An operator box of 1.5 mm sheet steel has a rear cover and a front that both come off for wiring. Thin sheet holds no thread, so each of the two gets a pair of these parts: 240 a year in all. The screws are M5 x 8, two to each part and 260 mm apart. They pass through 1.5 mm of sheet and a 0.6 mm washer. Measured from the inner face of the box wall beside them, they stand 11 mm in. Along the shorter wall there are 309 mm between the corners. The front, with its screen and push buttons, weighs about 3 kg and is pressed by hand. Cables run past inside.

All this part does is hold thread behind thin sheet, so it is S235 flat bar, 22 x 5 mm, sawn, tapped and welded to the wall.

With the screw 11 mm from the wall, a 22 mm bar that lies against the wall has its holes on its middle line. It can then be fitted either way round. The screws have 8 − 1.5 − 0.6 = 5.9 mm left, so 5 mm of bar is all thread and less than 1 mm sticks out towards the cables.

A length of 300 mm leaves 4.5 mm at each end of the shorter wall for the folded corners. The longer wall has more room than that, so one length serves both cover and front. The two M5 holes stand 130 mm from the middle. The load of a few newtons a screw decides nothing.

The part in build123d (millimetres):

```python
"""Box strip."""

from functools import cache
from build123d import *

def grid(a, b, x=0, y=0):
    """The corners of a rectangle a by b about (x, y)."""
    return [(x + i * a / 2, y + j * b / 2) for i in (-1, 1) for j in (-1, 1)]


STRIP_T = 5
BOX_W = 312
COVER_HOLES = grid(260, 365)
WAYS = {"+z": ((1, 0, 0), (0, 0, 1)), "-z": ((1, 0, 0), (0, 0, -1)), "+x": ((0, 1, 0), (1, 0, 0)), "-x": ((0, -1, 0), (-1, 0, 0)), "+y": ((-1, 0, 0), (0, 1, 0)), "-y": ((1, 0, 0), (0, -1, 0))}
CUT = Mode.SUBTRACT
HANGING = (Align.CENTER, Align.CENTER, Align.MAX)


def at(way, level, point=(0, 0)):
    """A place on the face that looks that way at that level; point gives the other two coordinates, in the order x, y, z."""
    origin = list(point)
    origin.insert("xyz".index(way[1]), level)
    return Location(Plane(origin, *WAYS[way]))


def on(way, level, points=((0, 0),)):
    return [at(way, level, point) for point in points]


def block(x, y, z, mode=Mode.ADD):
    """A box; each side is a span, or a size about the middle."""
    spans = [side if isinstance(side, tuple) else (-side / 2, side / 2) for side in (x, y, z)]
    with Locations(tuple(sum(span) / 2 for span in spans)):
        Box(*(abs(b - a) for a, b in spans), mode=mode)


def holes(places, d, depth):
    with Locations(*places):
        Cylinder(d / 2, depth, align=HANGING, mode=CUT)


def strip(length, height, points):
    """Flat bar along x, tapped M5 for a panel."""
    with BuildPart() as bar:
        block(length, height, (0, STRIP_T))
        holes(on("+z", STRIP_T, points), 5, STRIP_T)
    return bar.part


BOX_STRIP_H = 22


@cache
def make_box_strip():
    return strip(BOX_W - 12, BOX_STRIP_H, [(u, 0) for u, v in COVER_HOLES if v > 0])


result = make_box_strip()
```
